Design the status light's window for a robot joint: a cyan ring, lit from lamps on the circuit board below it, 900 a year.

It hangs under a black cover with a 76 mm opening. Call the cover's underside z = 0, downward positive; it is flat from the opening out to 95 mm diameter, and the ring is glued there. The ring in turn carries a black centre disc, 58 mm across, whose underside sits at z 4.8 and whose outer edge is 2 mm high. The disc is glued in too, and presses on nothing else.

A connector on the board reaches up to z 6.6, so stay above that. People lean on the cover and wipe it with workshop cleaner, and the light should be visible from the side as well as from straight ahead.

Between opening and disc there is a step down, and I use it as the window: a cone from 75.4 mm at the top to 58.5 mm at the disc, sloping at about 23°. A sloped face can be seen from the side, where a flat one deep in the opening would be seen almost edge-on.

It is moulded in a transparent microcrystalline polyamide (PA PACM12), tinted cyan, which passes light, is tough and resists the workshop cleaner. Polycarbonate passes light and withstands a push too, but alkaline and solvent cleaners crack it where it is under stress, and they collect in this step. The sizes stay only if the ring still keeps off the connector under a push, as the polyamide is softer. A flange 81 mm across and 1.5 mm thick gives the glue its land under the cover. At the bottom, a ledge 2.5 mm wide and 1.3 mm thick carries the disc at z 4.8, with 0.25 mm of play round it.

The lowest point is at z 6.1, which leaves 0.5 mm over the connector while nobody leans on it. The polyamide's modulus is about 1400 N/mm² against polycarbonate's 2400, so the ring sinks further under a hand: before the mould is cut, one turned from the polyamide must be glued into its cover with the disc and leaned on, to see that it doesn't touch. The cone's wall is thicker toward the disc, so the light won't be quite even across it.

The part in OpenSCAD (millimetres):

```openscad
// Large light ring, moulded in cyan transparent polyamide (PA PACM12). Here z points up from the output edge of the joint's housing: the cover's underside, the brief's z = 0, lies at 133.8.

$fn = 180;

skin = 2.2;  // wall of the mouldings
top_z = 136;
dish_r = 38;
disc_r = 29;
disc_z = 131;

under = top_z - skin;
seat_r = disc_r + 0.25;
seat_z = disc_z - skin + 0.2;
thick = 1.3;

module ring() {
    rotate_extrude()
        polygon([
            [dish_r + 2.5, under],
            [dish_r - 0.3, under],
            [seat_r, disc_z - 0.8],
            [seat_r, seat_z],
            [seat_r - 2.5, seat_z],
            [seat_r - 2.5, seat_z - thick],
            [seat_r + 1.5, seat_z - thick],
            [dish_r + 0.5, under - thick - 0.2],
            [dish_r + 2.5, under - thick - 0.2]
        ]);
}

ring();
```
